A plastic cover over an oscillating-knife head is held only at its front, by two M4 screws one above the other, 147 mm apart, and something inside must carry them. With the lower screw as datum, the only support is the front edge of a bracket plate that stands 8 mm behind the cover's inner face and has M4 threads 71 mm up, at ±8 mm; a motor's back, from 103 to 160 mm up, comes within 13 mm of the cover's inner face. The head shakes at 8,000 strokes a minute, the cover may be knocked with 100 N at either screw, and 200 are needed a year.

A straight bar fills the 8 mm between bracket and cover, and it passes the motor with 5 mm to spare. So I saw it from 30 x 8 mm flat 6061 bar, 167 mm long, and drill it in a jig. Nothing needs milling.

The two bracket screws are countersunk, because the cover lies directly against that face. The cover's own screws go into M4 threads cut through the full 8 mm, and the bar runs about 10 mm past each of them.

A 100 N knock at the upper screw has a 76 mm lever to the bracket, or 7.6 N m. Even if the full width of both countersinks is discounted, the remaining section sees about 59 MPa, against roughly 240 MPa at yield. The 30 mm width gives the cover a flat strip to rest on. With 8,000 strokes a minute, the bracket screws need threadlocker. The cover's two screws need a dry nylon patch on their threads instead, because liquid threadlocker can crack plastics such as ABS.

The model, in FreeCAD:

```python
"""Cover post. z runs up, and the lower cover screw is at z = 13; y runs back from the cover's inner face."""

import FreeCAD as App
import Part
from FreeCAD import Vector

CLEAR = {3: 3.4, 4: 4.5, 5: 5.5, 6: 6.6, 8: 9, 10: 11}
KNIFE_Z = 995
QUILL_TOP = 1075
STEER_T = 8
COVER_SCREW_Z, POST_W, POST_T = (1008, 1155), 30, 8
POST_ENDS = (3, COVER_SCREW_Z[1] + 10 - KNIFE_Z)
BACK = Vector(0, 1, 0)


def drill(shape, places, d, depth):
    return shape.cut([Part.makeCylinder(d / 2, depth, p, BACK) for p in places])


def countersink(shape, places, size, depth):
    shape = drill(shape, places, CLEAR[size], depth)
    return shape.cut([Part.makeCone(1.12 * size, 0, 1.12 * size, p, BACK) for p in places])


POST_SCREWS = [Vector(x, 0, QUILL_TOP + STEER_T / 2 - KNIFE_Z) for x in (-8, 8)]
COVER_HOLES = [Vector(0, 0, z - KNIFE_Z) for z in COVER_SCREW_Z]

post = Part.makeBox(POST_W, POST_T, POST_ENDS[1] - POST_ENDS[0], Vector(-POST_W / 2, 0, POST_ENDS[0]))
post = countersink(post, POST_SCREWS, 4, POST_T)
post = drill(post, COVER_HOLES, 4, POST_T)

result = post
Part.show(result)
```
